This part carries the right shoe of a child's leg exoskeleton and joins it to the ankle. Datum is the underside of the shoe, at its middle, in line with the ankle.

The shoe is 96 mm wide and reaches 130 mm forward and 63 mm back. It is held by M4 screws on the centreline, 28 mm ahead and 20 mm behind; two more, 28 mm either side and 118 mm ahead, clamp a sliding toe piece. Shoe straps bulge to 52.2 mm from the middle.

The ankle's axis runs 50 mm above the datum. Its spring housing, 90 mm wide, has an open inner face 61.9 mm outboard, which this part must close. Four M4 screws fasten the housing, 27 mm ahead of and behind the axis, at 5 and 30.5 mm below it. A 12 mm bush for the pivot belongs here too. The foot swings 15° up and 25° down, and the shank's sleeve ends just 18 mm above the axis.

A child may push 400 N onto the lifted foot. 120 a year.

One bent sheet can be both tread and ankle wall. The tread follows the shoe's outline, and on its outer side a 90 mm wide upright rises to the pivot. Its outer face closes the spring housing, and its inner face at 56.9 mm clears the straps.

A push of 400 N acts 59 mm from the middle of the upright: 24 N·m on a section of 90 × 5 mm, less two 4 mm threads, or 70 MPa. In 5052-H32 that leaves a factor of about 2.7, and the alloy takes the bend at an inside radius of 7 mm.

The blank is laser-cut, bent, drilled and tapped. A thickness of 5 mm gives the M4 threads seven turns and the pivot's bush a firm seat. Four threads in the upright take the housing's screws.

The top of the upright is round, 16 mm about the pivot, and its shoulders fall away at 25°. They clear the sleeve when the foot swings fully down.

CAD program (FreeCAD, mm):

```python
"""Right foot plate."""

import math
import FreeCAD as App
import Part
from FreeCAD import Vector

ANKLE_RANGE = (-15, 25)
SLEEVE = 30
ROD_Z = SLEEVE / 2
TANG_T = 12
PIVOT_BUSH = 12
BUSH_FLANGE = (18, 1)
ANKLE_W = 90
ANKLE_TOP = 16
ANKLE_PLAY = 0.1
ANKLE_SCREWS = [(x, y) for x in (5, 30.5) for y in (-27, 27)]
ANKLE_ROOM = TANG_T + 2 * (BUSH_FLANGE[1] + ANKLE_PLAY)
ANKLE_Z = ROD_Z - ANKLE_ROOM / 2
SHOE_X, SHOE_DROP, SHOE_W, SHOE_Y, HEEL_R, TOE_R = 54, 50, 96, (-130, 63), 42, 22
SHOE_SCREWS = (-28, 20)
TREAD_T = 5
TREAD_BEND = 7
TOE_SCREWS = [(-28, -118), (28, -118)]


def face_of(turns):
    """A face from corners given as (entry, middle or None, exit), joined by straight lines."""
    edges = []
    for (a, m, b), following in zip(turns, turns[1:] + turns[:1]):
        if m is not None:
            edges.append(Part.Arc(a, m, b).toShape())
        if (following[0] - b).Length > 1e-6:
            edges.append(Part.LineSegment(b, following[0]).toShape())
    return Part.Face(Part.Wire(edges))


def rounded(corners):
    """A polygon with corners (x, y) or (x, y, radius)."""
    turns, points = [], [Vector(c[0], c[1], 0) for c in corners]
    for k, (corner, p) in enumerate(zip(corners, points)):
        r = corner[2] if len(corner) > 2 else 0
        if not r:
            turns.append((p, None, p))
            continue
        u = (points[k - 1] - p).normalize()
        v = (points[(k + 1) % len(points)] - p).normalize()
        half = u.getAngle(v) / 2
        middle = (u + v).normalize()
        turns.append((p + u * (r / math.tan(half)), p + middle * (r / math.sin(half) - r), p + v * (r / math.tan(half))))
    return face_of(turns)


def holes(spots, into, d, depth):
    """Drills from points on a face in the direction 'into'."""
    return [Part.makeCylinder(d / 2, depth, p, into) for p in spots]


DOWN = Vector(0, 0, -1)
PLUS_X = Vector(1, 0, 0)


def ankle_outline(bottom):
    """The shoulders slope as far as the ankle swings, so they clear the sleeve at the shortest shank."""
    half, slope = ANKLE_W / 2, math.radians(ANKLE_RANGE[1])
    apex = -ANKLE_TOP / math.cos(slope)
    shoulder = apex + half * math.tan(slope)
    return rounded([(apex, 0, ANKLE_TOP), (shoulder, -half, 8), (bottom, -half), (bottom, half), (shoulder, half, 8)])


def shoe_outline():
    w, (toe, heel) = SHOE_W / 2, SHOE_Y
    return rounded([(-w, toe, TOE_R), (w, toe, TOE_R), (w, heel, HEEL_R), (-w, heel, HEEL_R)])


UPRIGHT_X = SHOE_X + ANKLE_Z - TREAD_T / 2


def make_left_foot_plate():
    t = TREAD_T
    inner, outer = UPRIGHT_X - t / 2, UPRIGHT_X + t / 2
    side = App.Placement(Vector(inner, 0, SHOE_DROP), App.Rotation(Vector(0, 1, 0), 90))

    tread = shoe_outline().extrude(Vector(0, 0, -t))

    bend = rounded([
        (0, 0), (inner, 0, TREAD_BEND), (inner, TREAD_BEND + 1),
        (outer, TREAD_BEND + 1), (outer, -t, TREAD_BEND + t), (0, -t),
    ]).extrude(Vector(0, 0, ANKLE_W))
    bend.Placement = App.Placement(Vector(0, ANKLE_W / 2, 0), App.Rotation(Vector(1, 0, 0), 90))

    upright = ankle_outline(SHOE_DROP - TREAD_BEND).extrude(Vector(0, 0, t))
    upright.Placement = side

    plate = tread.fuse(bend).removeSplitter().fuse(upright).removeSplitter()
    drills = holes([side.multVec(Vector(x, y, 0)) for x, y in ANKLE_SCREWS], PLUS_X, 4, t)
    drills += holes([side.Base], PLUS_X, PIVOT_BUSH, t)
    drills += holes([Vector(0, y, 0) for y in SHOE_SCREWS] + [Vector(x, y, 0) for x, y in TOE_SCREWS], DOWN, 4, t)
    return plate.cut(drills).removeSplitter()


def make_right_foot_plate():
    return make_left_foot_plate().mirror(Vector(0, 0, 0), PLUS_X)


result = make_right_foot_plate()
Part.show(result)
```
